- Last gear of the drive that rolls a camera head about a hollow shaft. The gear is fixed to the shaft; the motor and its pinion travel round it.
- Shaft: 17 mm, with a 2 × 2 × 6 key.
- Pinion: module 0.5, 24 teeth, 20 degrees, centre distance 24. A 3:1 ratio is wanted.
- Two ball bearings, 17 × 30 × 7, stand on the same shaft, 20 apart from face to face. Nothing else spaces them; leave 0.2 of play, and touch inner rings only.
- The teeth mesh from 6.5 to 10.5 mm behind the front bearing.
- The gear room is 40 across.
- 1.0 N m at most, 5 rpm, lightly greased, in dry nitrogen.
- 60 a year.

The ratio and centre distance call for 72 teeth, 37 over the tips, which clears the 40 mm room.

At 1.0 N m the tooth force is 1.0 / 0.018 = 56 N. On teeth 4 wide that bends the root at about 56 / (4 × 0.5 × 0.43) = 65 MPa. Free-cutting brass C360 carries it, hobs cleanly at this small module and needs no heat treatment or coating in dry gas.

Long hubs make the gear the bearings' spacer too: 6.5 ahead of the teeth and 9.3 behind, 19.8 overall, so 0.2 of play remains. They are 21 across, just within the bearings' inner rings.

The bore is 17.02, with a keyway 2 wide right through. That leaves about 1 mm of hub over the key, enough for this torque.

The model, in CadQuery:

```python
"""Roll gear.

z = 0 is the front face of its teeth, 6.5 behind the front bearing, and z points to the rear bearing. ROLL_BEARINGS (front faces),
ROLL_SPAN and ROLL_GEAR_Z count from a plane 3 behind the front bearing instead.
"""

from math import acos, cos, degrees, pi, radians, sin, tan
import cadquery as cq

KEY_DEPTH = {2: (1.2, 1.0), 3: (1.8, 1.4), 4: (2.5, 1.8), 5: (3.0, 2.3)}  # DIN 6885: in the shaft, in the hub
BEARING = {"6002": (15, 32, 9), "608": (8, 22, 7), "6802": (15, 24, 5), "688": (8, 16, 5), "6903": (17, 30, 7), "6700": (10, 15, 3), "MR63": (3, 6, 2)}
BONDED = 0.02
END_PLAY = 0.2  # between the gear's hubs and the bearings
ROLL_BEARING = BEARING["6903"]
ROLL_BEARINGS = (-10, 17)
ROLL_GEAR_Z = 3.5
ROLL_HUB_D = 21
ROLL_KEY = (2, 6)
ROLL_SPAN = ROLL_BEARINGS[0] + ROLL_BEARING[2], ROLL_BEARINGS[1] - END_PLAY  # the roll gear's hubs lie between the inner rings
SMALL_MODULE = 0.5
ROLL_TEETH = 72
SMALL_GEAR_W = 4


def polar(r, angle):
    return r * cos(radians(angle)), r * sin(radians(angle))


def gear_outline(module, teeth):
    """Involute teeth, 20 degrees, with 0.06 module of backlash; one tooth lies on +x."""
    pitch, alpha = module * teeth / 2, radians(20)

    def flank(r):
        pressure = acos(min(1, pitch * cos(alpha) / r))
        return r, degrees((pi / 2 - 0.06) / teeth + tan(alpha) - alpha - tan(pressure) + pressure)

    rise = [flank(r) for r in (pitch - 1.25 * module, pitch, pitch + module)]
    rise[0] = rise[0][0], rise[0][1] + 10 / teeth  # the hob's rounded tip thickens the root
    outline = cq.Workplane("XY")
    for k in range(teeth):
        middle = 360 * k / teeth
        up, down = [polar(r, middle - a) for r, a in rise], [polar(r, middle + a) for r, a in rise[::-1]]
        outline = outline.lineTo(*up[0]) if k else outline.moveTo(*up[0])
        outline = outline.threePointArc(up[1], up[2]).lineTo(*down[0]).threePointArc(down[1], down[2])
    return outline.close()


def keyway(bore, key):
    """Through a hub, on its +x side."""
    return cq.Workplane("XY").box(bore / 2 + KEY_DEPTH[key][1], key, 400, centered=(False, True, True))


def small_gear(teeth, bore, hub_d, hub, back_hub):
    length = back_hub + SMALL_GEAR_W + hub
    hubs = cq.Workplane("XY", origin=(0, 0, -back_hub)).circle(hub_d / 2).extrude(length)
    hole = cq.Workplane("XY").circle(bore / 2).extrude(length, both=True)
    return gear_outline(SMALL_MODULE, teeth).extrude(SMALL_GEAR_W).union(hubs).cut(hole)


bore = ROLL_BEARING[0] + BONDED
gear = small_gear(ROLL_TEETH, bore, ROLL_HUB_D, ROLL_SPAN[1] - ROLL_GEAR_Z - SMALL_GEAR_W, ROLL_GEAR_Z - ROLL_SPAN[0])

result = gear.cut(keyway(ROLL_BEARING[0], ROLL_KEY[0]))
```
